- Outer guard over one track of a duct robot, framing the battery hatch.
- Positions are (x rearward, z above the floor) in mm. Depth is measured from the hull's middle.
- The track's outer edge runs at 75. The robot may not reach beyond 80.
- Three posts end at 76, with M2.5 threads at (-90.5, 70), (-115.7, 27.5) and (73.5, 65). A rail offers an M2 thread at (73.5, 12).
- The hatch is 143.2 x 60.2, centred on (-4, 38.5). It turns on two pins, 1.5 across and 10 long, at z 12.5; they start at x -80.6 and 60.7.
- The fender's underside slopes from (124, 78.9) to (-130, 84.7).
- Screw tips 4 high on the duct's floor must pass below.
- It rubs along duct walls in hirers' hands. 150 yearly.

Only 4 mm lie between the posts' ends and the width limit. A 3 mm plate of 6061 uses three of them and leaves 1 mm in reserve. It is milled and black anodised.

The lower edge is at z 5.3, clear of the 4 mm screw tips. The hatch opening gives 0.4 mm round the door, and 2.4 mm at its lower front corner. Below it only a strip 2.7 mm high remains. With both ends held, it yields at about 55 N in the middle (55 x 146 / 8 over a section modulus of 3.6 mm³). That is the price of a low hatch, and the first place to look after a hard hire.

The hinge pins lie in beds cut from the inside. The hatch can be laid in with both pins already in place, and the pins are then bonded.

The M2.5 heads sink 1.6 mm into counterbores, so little catches on a wall. Two panels are 0.6 mm deep, with full thickness left round the screws.

The part in build123d (millimetres):

```python
"""Left cover."""

import math
from build123d import *

LEFT, RIGHT = SIDES = (-1, 1)
UP = (0, 0, 1)
CLEARANCE = {1.6: 1.8, 2: 2.2, 2.5: 2.9, 3: 3.4, 4: 4.5}
SUNK_HEAD = 2.24  # ISO 10642 head, in screw diameters
DRIVE, NOSE, ROLLER = (107.5, 39), (-121, 54.5), (-96.5, 20)
COVER_Y, COVER_T = 76, 3
HALF_W = COVER_Y + COVER_T
COVER_EDGE = [(-103.3, 5.3, 12), (141.2, 5.3, 33.7), (141.2, 63, 12), (124, 78.6, 28), (-130, 84.4, 30), (-143.8, 76, 7), (-143.8, 45.8, 22)]
PANEL_RIM, PANEL_DEPTH, PANEL_R, PANEL_ENDS = 6.2, 0.6, 2.2, (-83, 76)
ISLANDS = [(NOSE, 9.5), (ROLLER, 4.7), (DRIVE, 14.5)]
SPACERS = [(-90.5, 70), (-115.7, 27.5), (73.5, 65)]
SMALL_SCREW = (73.5, 12)
SCREW_PADS = [10, 7, 8, 9]
HATCH_X = -4
HATCH_L = 144
HATCH_Z0 = 8
HATCH_Z1 = 69
HATCH_R = 4
HINGE_Z = 12.5
PIN_D, PIN_L = 1.5, 10
PIN_XS = (HATCH_X - HATCH_L / 2 - 4.6, HATCH_X + HATCH_L / 2 - 7.3)


def at(point, way=UP, x=None):
    """A place whose z axis points along way."""
    return Plane(origin=point, z_dir=way, x_dir=x or ((0, 1, 0) if abs(way[0]) > 0.5 else (1, 0, 0))).location


def side_at(s, xz, y, facing=1, turn=0):
    """A place on side s, y from the middle, whose z axis points outward (facing 1) or inward (-1)."""
    return at((xz[0], s * y, xz[1]), (0, s * facing, 0), (math.cos(math.radians(turn)), 0, math.sin(math.radians(turn))))


def side_plane(y):
    """The side view (x, z) at y."""
    return Plane.XZ.offset(-y)


def shape(corners):
    """A sketch from its corners; a third number rounds that corner."""
    with BuildSketch() as sketch:
        Polygon(*[c[:2] for c in corners], align=None)
        for x, y, r in (c for c in corners if len(c) > 2):
            fillet(sketch.vertices().sort_by_distance((x, y, 0))[0], r)
    face = sketch.face()
    return face if face.normal_at().Z > 0 else -face


def chamfered(corners):
    """Corners (r, z) of a turned piece; a third number chamfers that corner."""
    points = []
    for before, corner, after in zip(corners[-1:] + corners[:-1], corners, corners[1:] + corners[:1]):
        here = Vector(*corner[:2])
        cuts = [here + (Vector(*other[:2]) - here).normalized() * corner[2] for other in (before, after)] if len(corner) > 2 else [here]
        points += [(p.X, p.Y) for p in cuts]
    return points


def half_section(corners):
    """The sketch that is revolved about z."""
    return Plane.XZ * shape(chamfered(corners))


def cut(places, corners):
    """Cuts the hole whose wall runs through corners (r, z) at each place."""
    with Locations(*places):
        add(Solid.revolve(half_section([(0, corners[0][1]), *corners, *[(0, corners[-1][1])][:corners[-1][0] > 0]]), 360, Axis.Z), mode=Mode.SUBTRACT)


def countersunk(places, m, depth):
    head, hole = SUNK_HEAD * m / 2, CLEARANCE[m] / 2
    cut(places, [(head, 0), (hole, hole - head), (hole, -depth)])


def counterbored(places, m, d, sunk, depth):
    cut(places, [(d / 2, 0), (d / 2, -sunk), (CLEARANCE[m] / 2, -sunk), (CLEARANCE[m] / 2, -depth)])


def cover_panels():
    """The two shallow panels, with a pad round each screw and an island over each wheel."""
    with BuildSketch() as sketch:
        add(shape(COVER_EDGE))
        offset(amount=-PANEL_RIM)
        with Locations((sum(PANEL_ENDS) / 2, 0)):
            Rectangle(PANEL_ENDS[1] - PANEL_ENDS[0], 200, mode=Mode.SUBTRACT)
        for spot, r in zip([*SPACERS, SMALL_SCREW], SCREW_PADS):
            with Locations(spot):
                Circle(r, mode=Mode.SUBTRACT)
    panels = [Face(f.outer_wire().offset_2d(-PANEL_R).offset_2d(PANEL_R)) for f in sketch.faces() if f.area > 100]
    return [f - [Pos(spot) * Face(Wire.make_circle(r)) for spot, r in ISLANDS] for f in panels]


s = LEFT

x0, x1 = HATCH_X - HATCH_L / 2, HATCH_X + HATCH_L / 2
with BuildPart() as cover:
    with BuildSketch(side_plane(s * COVER_Y)):
        add(shape(COVER_EDGE))
        add(shape([(x0 - 2, HATCH_Z0, 0.8), (x1, HATCH_Z0, 0.8), (x1, HATCH_Z1, HATCH_R), (x0, HATCH_Z1, HATCH_R), (x0, HINGE_Z + 1.2), (x0 - 2, HINGE_Z + 1.2, 0.8)]), mode=Mode.SUBTRACT)
    extrude(amount=COVER_T, dir=(0, s, 0))
    for panel in cover_panels():
        extrude(side_plane(s * HALF_W) * panel, PANEL_DEPTH, dir=(0, -s, 0), mode=Mode.SUBTRACT)
    with BuildSketch(side_plane(s * COVER_Y)):  # beds of the hinge pins
        with Locations(*[(x + PIN_L / 2, HINGE_Z) for x in PIN_XS]):
            SlotOverall(PIN_L + 1.4, PIN_D + 0.1)
    extrude(amount=(COVER_T + PIN_D) / 2, dir=(0, s, 0), mode=Mode.SUBTRACT)
    counterbored([side_at(s, p, HALF_W) for p in SPACERS], 2.5, 5.3, 1.6, COVER_T)
    countersunk([side_at(s, SMALL_SCREW, HALF_W)], 2, COVER_T)

result = cover.part
```
